One of two plates, 140 mm apart between centres, by which a transformer and slide hang from a robot. Datum: x from the wrist axis, rearward; z up from the transformer's underside.

- Transformer: M10 threads at x −125 and 147, z 45 and 141.
- Roof: aluminium, 176 mm long, centred on x 0, underside at z 378. A groove in it, 12.4 mm wide and 2 mm deep, takes the plate.
- Load on the pair: 1,250 N in any direction.
- The slide's spring seat, at x −48 to −26 and z 184 to 218, must be open to view and touch from this side.
- A spanner must reach the spring's nut, at x 98 to 107, z 206.
- 150 a year.

Sideways load decides the thickness. The two plates act as a portal, 237 mm high from the upper bolts to the roof, so each sees 625 × 118 = 74 N m. In 12 mm 6061 that is 24 MPa at the roof weld, where the plate is 128 mm wide. That is low enough for metal softened by welding, and 12 mm fits the groove.

The foot, 308 × 139 mm, covers all four bolts. Above it the plate narrows to a 176 mm neck, as long as the roof. Its rear edge at x 88 leaves the spring's nut free for a spanner. The corners between foot and neck have 19 mm radii.

A 62 × 60 mm window opens on the spring seat. The rear top corner is notched.

The outline is laser cut. The 11 mm bolt holes are drilled after welding, in a jig, because the weld pulls the plates.

The model, in CadQuery:

```python
"""Near side plate, drawn flat: x is the brief's x, y is the brief's z, and z runs outward from the face on the transformer's side."""

import cadquery as cq

CLEAR = {4: 4.5, 5: 5.5, 6: 6.6, 8: 9.0, 10: 11.0, 12: 13.5}
MOUNT_X = (-125, 147)
SIDE_BOLT_Z = (45, 141)
SIDE_T, SIDE_X0, SIDE_X1, SIDE_Z0, SIDE_Z1, SIDE_CORNER, SIDE_BLEND = 12, -142, 166, 17, 156, 10, 19
WINDOW_Z0, WINDOW_Z1, WINDOW_R = 184.5, 244.5, 6
NOTCH_X, NOTCH_Z, NOTCH_R = 40, 305, 12
NEAR_WINDOW = (-62, 0)
SIDE_BOLTS = [(x, z) for x in MOUNT_X for z in SIDE_BOLT_Z]
SIDE_GROOVE = 2
ROOF_L = 176
ROOF_Z = 378

window = NEAR_WINDOW

neck, top = ROOF_L / 2, ROOF_Z + SIDE_GROOVE
plate = (
    cq.Workplane("XY")
    .polyline([(SIDE_X0, SIDE_Z0), (SIDE_X1, SIDE_Z0), (SIDE_X1, SIDE_Z1), (neck, SIDE_Z1),
               (neck, NOTCH_Z), (NOTCH_X, NOTCH_Z), (NOTCH_X, top), (-neck, top), (-neck, SIDE_Z1), (SIDE_X0, SIDE_Z1)])
    .close()
    .extrude(SIDE_T)
)
plate = (
    plate.edges("|Z")
    .edges(cq.selectors.BoxSelector((-neck - 1, SIDE_Z1 - 1, -1), (neck + 1, SIDE_Z1 + 1, SIDE_T + 1)))
    .fillet(SIDE_BLEND)
)
plate = plate.edges("|Z").edges(cq.selectors.NearestToPointSelector((NOTCH_X, NOTCH_Z, SIDE_T / 2))).fillet(NOTCH_R)
plate = plate.edges("|Z and (<X or >X)").fillet(SIDE_CORNER)

opening = (
    cq.Workplane("XY", origin=(sum(window) / 2, (WINDOW_Z0 + WINDOW_Z1) / 2, 0))
    .rect(window[1] - window[0], WINDOW_Z1 - WINDOW_Z0)
    .extrude(SIDE_T)
    .edges("|Z")
    .fillet(WINDOW_R)
)
plate = plate.cut(opening)

plate = plate.faces(">Z").workplane(origin=(0, 0, 0)).pushPoints(SIDE_BOLTS).hole(CLEAR[10])

result = plate
```
